This is the floor of the nose of a driverless carrier. It closes the nose from below and carries a 0.55 kg laser scanner. Positions are from the nose's front on the centre line, x across and y aft, in mm.

- A skirt surrounds it, with inner faces at x = ±342 and y = 3 and inside corners of radius 147.
- A 3 mm upright wall stands on it. Its front face runs along y = 120 to x = ±85, then falls back at 35° on each side. It is welded from behind.
- A hatch of 114 x 92, centred at (227, 93), lies flush in it. It rests on and is screwed to a 3 mm frame, 128 x 106 outside, which is welded under the floor about the same centre.
- The scanner's cover plate lies on top, held by M4 screws at (-68, 22) and (-68, 96). Four M4 screw heads on 70 x 60, centred at (0, 50), hang below that cover.
- Two casters each need a free circle of radius 94 about (±240, 350).
- Indoor use, 200 a year.

Everything here is outline and openings, so a flat 3 mm sheet of S235, cut by laser, does the job. It welds to skirt, wall and hatch frame and is painted with them.

The front follows the skirt's inside. At the back the sheet runs 6 mm past the wall's rear face, which gives the weld a land. That land would come within 90.5 mm of each caster's axis, inside its free circle. So over a length of 90 I cut it back flush with the wall, which leaves 96.5.

The hatch opening is 116 x 94, 1 mm clear all round. Under the scanner an opening of 84 x 74 clears the four screw heads by about 3 mm. Two 5.4 mm holes take pressed-in M4 nuts for the cover plate, as 3 mm of sheet is thin for a tapped thread that gets undone in service.

The part in FreeCAD (millimetres):

```python
"""Base plate."""

import math
import FreeCAD as App
import Part
from FreeCAD import Vector

half_width = 345
deck_t = 3
base_r = 150
base_t = 3
wall_y, wall_flat, wall_angle = 120, 85, 35  # the back of the scanner's slot
weld_land, caster_relief = 6, 90  # the base plate's land is cut away where a caster swings past
hatch_at = (227, 93)
hatch_w = 114
hatch_l = 92
scanner_y = 50
scanner_plate_at = (-13, 59)
scanner_plate_screws = [(-55, y) for y in (37, -37)]  # both on the left of the scanner
scanner_screws = (70, 60)
caster_x = 240
caster_y = 350
SIDES = (1, -1)
CLINCH = {4: (5.4, 7.9), 5: (6.4, 8.7)}  # hole and head of a clinch nut


def sin(a):
    return math.sin(math.radians(a))


def cos(a):
    return math.cos(math.radians(a))


def tan(a):
    return math.tan(math.radians(a))


frame_half = half_width - deck_t


def mirrored(half):
    """An outline from its right or left half."""
    return [*half, *[(-x, y) for x, y in half[::-1]]]


def rounded_box(w, l, r):
    """A block as thick as the plate, centred on the origin in x and y, with rounded upright edges."""
    box = Part.makeBox(w, l, base_t, Vector(-w / 2, -l / 2, 0))
    upright = [e for e in box.Edges if abs(e.Vertexes[0].Z - e.Vertexes[1].Z) > base_t / 2]
    return box.makeFillet(r, upright)


behind = base_t + weld_land
knee = (wall_flat - behind * tan(wall_angle / 2), wall_y + behind)
caster_along = (caster_x - wall_flat) * cos(wall_angle) + (caster_y - wall_y) * sin(wall_angle)

outline = mirrored([(frame_half, base_t), (frame_half, knee[1] + (frame_half - knee[0]) * tan(wall_angle)), knee])
points = [Vector(x, y, 0) for x, y in outline]
plate = Part.Face(Part.makePolygon(points + points[:1])).extrude(Vector(0, 0, base_t))
corners = [
    e for e in plate.Edges
    if e.CenterOfMass.y < base_t + 0.01 and abs(e.CenterOfMass.x) > frame_half - 0.01
]
plate = plate.makeFillet(base_r - base_t, corners)

cuts = [
    rounded_box(hatch_w + 2, hatch_l + 2, 5).translated(Vector(*hatch_at, 0)),
    rounded_box(scanner_screws[0] + 14, scanner_screws[1] + 14, 6).translated(Vector(0, scanner_y, 0)),  # room for the scanner's screws
]
for s in SIDES:
    wall = App.Placement(Vector(s * wall_flat, wall_y, 0), App.Rotation(Vector(0, 0, 1), s * wall_angle))
    caster = App.Placement(Vector(s * caster_along, behind, 0), App.Rotation())
    cuts.append(rounded_box(caster_relief, 2 * weld_land, base_t).transformed((wall * caster).toMatrix()))
for x, y in scanner_plate_screws:
    cuts.append(Part.makeCylinder(CLINCH[4][0] / 2, base_t, Vector(scanner_plate_at[0] + x, scanner_plate_at[1] + y, 0)))

result = plate.cut(cuts).removeSplitter()
Part.show(result)
```
